- Datum: the turning axis of a toy robot's head, 0.3 mm above the torso's bearing plate. Heights are from there.
- Job: front half of the head and of its neck; a child turns it.
- Bearing plate: 1.3 mm thick, hole 12.4 mm, holding a 10 × 1.5 O-ring for friction.
- Collar: hole 12.5 mm, top at 9.4.
- Back half: meets on the plane through the axis. It brings a 2.3 mm tapping screw at height 35, in a 4 mm socket 0.9 mm deep, two 1.95 mm sockets at 13.2, 8.4 each side, and the lug that stops the turn at 30° each way.
- Visor, from behind: corners (half width, height) 0/16.4, 12.1/18.6, 13/23, 15.6/27.6, 14.6/31.9, 0/31.4; its tab lies 1.45 under the outer surface.
- Lamp leads: in a soft 6.8 mm sleeve up the neck, to be gripped.
- Loads: 90 N upward, 0.34 N m twist.
- 100,000 a year, indoors.

The visor's tab sets the wall: at 1.2 mm it leaves 0.25 mm for cement. The shell is ABS, injection moulded and drawn straight forward, and the window follows the visor's outline.

Two places would be too thick for that skin if they were solid: the crest, up to 3.6 mm at the parting plane, and the posts under the two pins, 4.3 mm across where they meet the chin. Both would leave sink marks outside. So the crest is cored from behind to about 1.5 mm. Only its front tip, where the screw boss runs into it, stays nearly 3 mm thick: look there for a sink on the first mouldings. Each post is a cross of ribs, 1 mm thick at the parting plane and 1.3 at the chin, where the wall is 1.9. The cross carries on through the pin, 1.9 mm across: a round pin would overhang the ribs' inner corners by 0.2 mm and lock the core in.

The neck is half a grooved peg. It is 10 mm across inside the plate, so the 1.5 mm ring is squeezed into a 1.2 mm gap. Flanges of 15 mm above and below trap the plate. Under 90 N the lower flange, 1.57 mm thick at its root and loaded 1.85 mm out, sees about 13 MPa round both halves. The complete head still needs a pull test.

Above the flanges the neck is 12 mm, clear of the collar. Its 6.4 mm bore squeezes the lead sleeve by 0.4 mm when the halves close.

The chin's underside is at 10, 0.6 mm over the collar. The head can drop 0.35 mm before the upper flange meets the plate, so the chin stays 0.25 mm clear when the head is pushed down. At 9.6 it would have only 0.2 mm, and would rub on the collar as the head turns.

A 4.8 mm boss with a 1.9 mm pilot takes the screw near the top. Two 1.9 mm pins line up the lower end.

The model, in FreeCAD:

```python
"""Helmet front. It faces -y and parts on y = 0.
z is measured from the floor under the robot: the brief's datum lies at z = 172.
"""

import math
import FreeCAD as App
import Part
from FreeCAD import Vector

SKIN = 1.2  # wall of the large shells
FIN = 0.95  # free edge of a rib behind a glossy skin: the least that fills
DRAFT = 1.5
RIB_DRAFT = 0.6
FAR = 45  # beyond every wall
PILOT_D = 1.9
PILOT_DEPTH = 20.5
BOSS_D = 4.8
SPIGOT_D = 3.9
SPIGOT_H = 0.8
SHELF_Z = 172
HELMET = [(182, 12.6, -14, 2.4), (186, 14.8, -15.5, 2.4), (192, 17, -16.8, 2.3), (199, 18.5, -17.8, 2.2),
          (205, 18.3, -18.6, 2.2), (211, 15.6, -15.4, 2.2), (215.5, 11.2, -10, 2.2), (218.3, 6, -4.5, 2.2)]
VISOR = [(0, 188.4, 12), (12.1, 190.6, 0.6), (13, 195), (15.6, 199.6, 0.6), (14.6, 203.9, 0.6), (0, 203.4)]
JAW = [(0, 182.2), (24, 182.2), (24, 196), (16, 195.4), (13.4, 189.6), (0, 187.3, 12)]  # ends above the shell's edge, clear of the collar
JAW_RISE = 0.7
CHEEK = [(2, 192), (-11.6, 192), (-10.4, 200, 12), (-7, 206.4, 6), (2, 208.6)]  # the strap round each ear, as (y, z)
BROW = [(0, 202), (15, 202), (15.4, 205.4, 0.6), (0, 206.4)]
TRIM_RISE = 0.4
VISOR_EDGE_Y = -7
FACE_REACH = -22
CREST = [(0, 7.2, 9.8, 219.9, 212.5), (5, 7, 9.6, 219.2, 211.5), (10, 6.6, 9, 217, 209.8), (14.5, 5.6, 7.6, 213.6, 207.4),
         (17.6, 4.4, 5.6, 210.4, 207.1), (19.4, 2.8, 3.4, 208.6, 207.4)]
CREST_RIB = [(0, 4.8, 5.8, 220.7, 214), (5, 4.6, 5.6, 220, 213), (10, 4.1, 5, 217.8, 212),
             (14.5, 3.2, 4, 214.4, 211), (16.8, 2, 2.6, 212.2, 210.6)]
# The front crest's core, under the crest and under the rib on it; the rows start behind the seam
CREST_ROOM = [[(-0.8, 6.1, 9.7, 218.4, 208.2), (4.6, 5.9, 9.1, 217.7, 208.2), (9.2, 5.6, 8.1, 215.7, 208.2),
               (13.5, 4.8, 6.2, 212.5, 208.2), (16.5, 3.5, 3.9, 209.4, 208.2)],
              [(-0.8, 3.6, 4.4, 219.2, 210), (4.6, 3.4, 4.2, 218.5, 210), (9.2, 2.9, 3.6, 216.5, 210),
               (13.5, 2.1, 2.6, 213.3, 210), (15, 1.4, 1.7, 211.8, 210)]]
EAR_Z = 198.5
EAR = [(0, 14.5), (8, 14.5), (7.8, 19.2, 0.8), (5.9, 20.8, 0.5), (4.5, 20.9), (4.2, 21.3), (0, 21.5)]  # the centre stands proud
EAR_ROOM = [(0, 12), (6.3, 12), (6.1, 18.2), (4.8, 19.1), (0, 19.3)]
NECK_D = 10
NECK_TOP_D = 12
NECK_FLANGE_D = 15
NECK_BORE = 6.4
RING_GROOVE = 1.9
HELMET_SCREW = (0, 207)
HELMET_PIN_D = 1.9
HELMET_PINS = [(8.4, 185.2), (-8.4, 185.2)]


def spot(axes, *values):
    return Vector(*(values[axes.index(a)] for a in "xyz"))


def tan(angle):
    return math.tan(math.radians(angle))


def both(half):
    """A symmetric outline from its half."""
    other = [(-p[0], *p[1:]) for p in reversed(half) if p[0]]
    return [p for p in half if p[0] or len(p) > 2] + other


def oblong(u0, u1, v0, v1):
    return [(u0, v0), (u1, v0), (u1, v1), (u0, v1)]


def outline(points, height, axes, inset=0):
    """A closed wire through corners, each with its radius, drawn in by inset."""
    turn = math.copysign(1, sum(a[0] * b[1] - a[1] * b[0] for a, b in zip(points, points[1:] + points[:1])))
    place = lambda p: spot(axes, p.real, p.imag, height)
    corners = []
    for before, here, after in zip(points[-1:] + points[:-1], points, points[1:] + points[:1]):
        p = complex(*here[:2])
        a, b = ((complex(*q[:2]) - p) / abs(complex(*q[:2]) - p) for q in (before, after))
        convex = math.copysign(1, turn * (b.conjugate() * a).imag)
        half = math.acos(max(-1, min(1, (a.conjugate() * b).real))) / 2
        middle = (a + b) / abs(a + b)
        p += middle * convex * inset / math.sin(half)
        if len(here) > 2 and here[2]:
            r = max(here[2] - convex * inset, 0.1)
            corners.append([p + a * r / math.tan(half), p + middle * r * (1 / math.sin(half) - 1), p + b * r / math.tan(half)])
        else:
            corners.append([p])
    edges = []
    for corner, following in zip(corners, corners[1:] + corners[:1]):
        if len(corner) > 1:
            edges.append(Part.Arc(*map(place, corner)).toShape())
        edges.append(Part.makeLine(place(corner[-1]), place(following[0])))
    return Part.Wire(edges)


def pad(points, start, end, axes="xzy", draft=1, inset=0):
    """An outline raised from start to end. It narrows by the draft."""
    if not draft:
        return Part.Face(outline(points, start, axes, inset)).extrude(spot(axes, 0, 0, end - start))
    narrow = inset + tan(draft) * abs(end - start)
    return Part.makeLoft([outline(points, start, axes, inset), outline(points, end, axes, narrow)], True, True)


def turned(profile, axes="xyz", at=(0, 0), angle=360):
    """A profile of (radius, height) revolved about the third axis; an angle of 180 gives the half on the low side of the second."""
    face = Part.Face(outline(profile, 0, axes[0] + axes[2] + axes[1]))
    way = spot(axes, 1, 0, 0).cross(spot(axes, 0, -1, 0))
    return face.revolve(Vector(0, 0, 0), way, angle).translated(spot(axes, *at, 0))


def peg(at, diameter, start, end, draft=RIB_DRAFT):
    """A round boss or hole of that diameter at start. It narrows toward end by the draft."""
    return turned([(0, start), (diameter / 2, start), (diameter / 2 - tan(draft) * abs(end - start), end), (0, end)], "xzy", at)


def running(steps):
    """The sums of the steps so far, from 0."""
    run = [0]
    for step in steps:
        run.append(run[-1] + step)
    return run


def flowing(rows):
    """Rows at fine, even steps on curves that pass through the given ones and never overshoot them."""
    steps = [math.hypot(b[0] - a[0], max(abs(v - u) for u, v in zip(a[1:3], b[1:3]))) for a, b in zip(rows, rows[1:])]
    rates = [[(v - u) / h for u, v in zip(a, b)] for a, b, h in zip(rows, rows[1:], steps)]
    slopes = [rates[0], *([2 * p * q / (p + q) if p * q > 0 else 0 for p, q in zip(a, b)] for a, b in zip(rates, rates[1:])), rates[-1]]
    run, fine = running(steps), []
    for i in range(801):
        s = run[-1] * i / 800
        k = min(sum(r <= s for r in run), len(steps)) - 1
        t, h = (s - run[k]) / steps[k], steps[k]
        fine.append([(1 + 2 * t) * (1 - t) ** 2 * a + t * (1 - t) ** 2 * h * p + t * t * (3 - 2 * t) * b + t * t * (t - 1) * h * q
                     for a, b, p, q in zip(rows[k], rows[k + 1], slopes[k], slopes[k + 1])])
    return fine


def spline(points, first, last):
    """A cubic spline through points at unit steps of its parameter, with these end derivatives."""
    n = len(points) - 1
    slopes = [first] + [(points[i + 1] - points[i - 1]) * 0.5 for i in range(1, n)] + [last]
    for _ in range(40):  # settles on continuous curvature
        for i in range(1, n):
            slopes[i] = ((points[i + 1] - points[i - 1]) * 3 - slopes[i - 1] - slopes[i + 1]) * 0.25
    poles = [points[0], points[0] + first * (1 / 3)]
    poles += [points[i] * 2 - points[i + 1] + (slopes[i] * 2 + slopes[i + 1]) * (1 / 3) for i in range(1, n)]
    poles += [points[n] - last * (1 / 3), points[n]]
    curve = Part.BSplineCurve()
    curve.buildFromPolesMultsKnots(poles, [4] + [1] * (n - 1) + [4], [float(k) for k in range(n + 1)], False, 3)
    return curve.toShape()


def arch(row, seam, lean, shear, count=14):
    """One half section, from seam to seam over its crown; its flanks lean in for draft."""
    along, half, crown, full = row
    high = crown - seam
    lean = min(lean * abs(high), 0.5 * half)
    fine = []
    for k in range(241):
        turn = math.pi * (1 - math.cos(k * math.pi / 120)) / 4 if k <= 120 else math.pi * (3 + math.cos(k * math.pi / 120)) / 4
        rise = abs(math.sin(turn)) ** (2 / full) if 0 < k < 240 else 0
        fine.append(complex((half - lean * rise) * math.copysign(abs(math.cos(turn)) ** (2 / full), math.cos(turn)), high * rise))
    run = running([abs(b - a) for a, b in zip(fine, fine[1:])])
    points = [fine[0]]
    for k in range(1, count):
        s = run[-1] * k / count
        i = sum(r <= s for r in run) - 1
        points.append(fine[i] + (fine[i + 1] - fine[i]) * (s - run[i]) / (run[i + 1] - run[i]))
    points.append(fine[-1])
    points = [Vector(p.real, seam + p.imag, along + shear * abs(p.imag)) for p in points]
    ways = [Vector(-lean, way * high, way * shear * abs(high)).normalize() * (run[-1] / count) for way in (1, -1)]
    return Part.Wire([spline(points, *ways), Part.makeLine(points[-1], points[0])])


def helmet(wall=0, count=14):
    """Half a flowing body through rows (along, half width, crown, fullness).
    With a wall it is the room inside, which reaches past the seam; a negative wall grows it."""
    fine = flowing(HELMET)
    first, last = HELMET[0][0], HELMET[-1][0]
    kept = [i for i, r in enumerate(fine) if first + max(wall, 0) - 1e-6 <= r[0] <= last - max(wall, 0) + 1e-6]
    wires = []
    for k in range(count):
        i = kept[round(k * (len(kept) - 1) / (count - 1))]
        row, a, b = list(fine[i]), fine[max(i - 30, 0)], fine[min(i + 30, 800)]
        steep = [min(math.hypot(1, (b[j] - a[j]) / (b[0] - a[0])), 3) for j in (1, 2)]
        row[1] -= wall * steep[0]
        row[2] += wall * steep[1]
        if k in (0, count - 1) and wall < 0:
            row[0] += 0.4 if k else -0.4
        shear = tan(DRAFT) * (1 - 2 * (row[0] - first) / (last - first))
        wires.append(arch(row, 1 if wall > 0 else 0, tan(DRAFT) * steep[0], shear))
    return Part.makeLoft(wires, True, False, False, 8)


def depth_to(room, at):
    """How far a room reaches from the seam at that place."""
    x, z = at
    line = Part.makeLine(Vector(x, 0, z), Vector(x, -FAR, z))
    return max(-v.Y for v in room.common(line).Vertexes)


def pilot(at, depth):
    mouth, floor = SPIGOT_H, -min(depth, PILOT_DEPTH)
    return turned([(0, mouth + 1), (PILOT_D / 2 + 0.2, mouth + 1), (PILOT_D / 2 + 0.2, mouth), (PILOT_D / 2, mouth - 0.3),
                   (PILOT_D / 2 - tan(0.5) * abs(floor - mouth), floor), (0, floor)], "xzy", at)


def crest(rows):
    """A ridge lofted from the seam through rounded trapezoids."""
    wires = [outline([(-f, z0), (f, z0), (t, z1, min(0.9, (z1 - z0) / 3)), (-t, z1, min(0.9, (z1 - z0) / 3))], -y, "xzy")
             for y, t, f, z1, z0 in rows]
    return Part.makeLoft(wires, True, False, False, 8)


def ears(profile, angle):
    return [turned([(p[0], s * p[1], *p[2:]) for p in profile], "zyx", (EAR_Z, 0), angle) for s in (1, -1)]


def pin_cross(at, inset=0):
    """Crossed ribs that carry a pin and run on through it. They thicken toward the chin; the upright one stands on its floor."""
    (x, z), half, reach = at, FIN / 2, HELMET_PIN_D / 2 + 1.05
    return [pad(points, 3, -20, "xzy", -RIB_DRAFT, inset) for points in
            (oblong(x - reach, x + reach, z - half, z + half), oblong(x - half, x + half, z - 3, z + reach))]


def neck_bore():
    r = NECK_BORE / 2
    return turned([(0, SHELF_Z - 5), (r, SHELF_Z - 5), (r, SHELF_Z + 2), (r + 0.9, SHELF_Z + 3), (r + 0.9, HELMET[0][0] + 3), (0, HELMET[0][0] + 3)])


def helmet_half():
    """Shell, crest, ears and neck."""
    r, flange, under = NECK_D / 2, NECK_FLANGE_D / 2, SHELF_Z - RING_GROOVE
    neck = [(0, under - 1.7), (flange, under - 1.5), (flange, under - 0.1), (r, under), (r, SHELF_Z),
            (flange, SHELF_Z + 0.1), (flange, SHELF_Z + 1.6),
            (NECK_TOP_D / 2, SHELF_Z + 1.9), (NECK_TOP_D / 2, HELMET[0][0] + 1), (0, HELMET[0][0] + 1)]

    room = helmet(SKIN)
    front = pad(oblong(-30, 30, 180, 220), 0.9, -20, "xzy", 0)
    room = room.fuse([ear.common(front) for ear in ears(EAR_ROOM, 360)])
    room = room.fuse([crest(rows) for rows in CREST_ROOM])
    room = room.cut(peg(HELMET_SCREW, BOSS_D, 2, -FAR, -RIB_DRAFT))  # the boss that a screw cuts into
    for at in HELMET_PINS:  # crosses for the pins
        room = room.cut(pin_cross(at))

    shell = helmet()
    shell = shell.fuse(helmet(-JAW_RISE).common(pad(both(JAW), 1, FACE_REACH)))
    trim = helmet(-TRIM_RISE)
    shell = shell.fuse([trim.common(pad(CHEEK, s * VISOR[2][0], s * FAR, "yzx", 0)) for s in (1, -1)]
                       + [trim.common(pad(both(BROW), VISOR_EDGE_Y - 2, FACE_REACH))])
    shell = shell.fuse(crest(CREST_RIB))
    shell = shell.fuse(crest(CREST))
    shell = shell.fuse(ears(EAR, 180))
    shell = shell.fuse(turned(neck, angle=180)).removeSplitter()
    return shell.cut(room).cut(neck_bore())


def visor_window():
    return pad(both(VISOR), VISOR_EDGE_Y + 1.5, FACE_REACH)


shell = helmet_half()
spigot = peg(HELMET_SCREW, SPIGOT_D, -0.5, SPIGOT_H, 3)
# The pins are crosses too, a hair thinner than their posts, so that the core comes out
pins = [part.common(peg(at, HELMET_PIN_D, -1, 2, 2)) for at in HELMET_PINS for part in pin_cross(at, 0.01)]
shell = shell.fuse([spigot] + pins)
shell = shell.cut([pilot(HELMET_SCREW, depth_to(helmet(SKIN), HELMET_SCREW) - 0.5), visor_window()])

result = shell.removeSplitter()
Part.show(result)
```
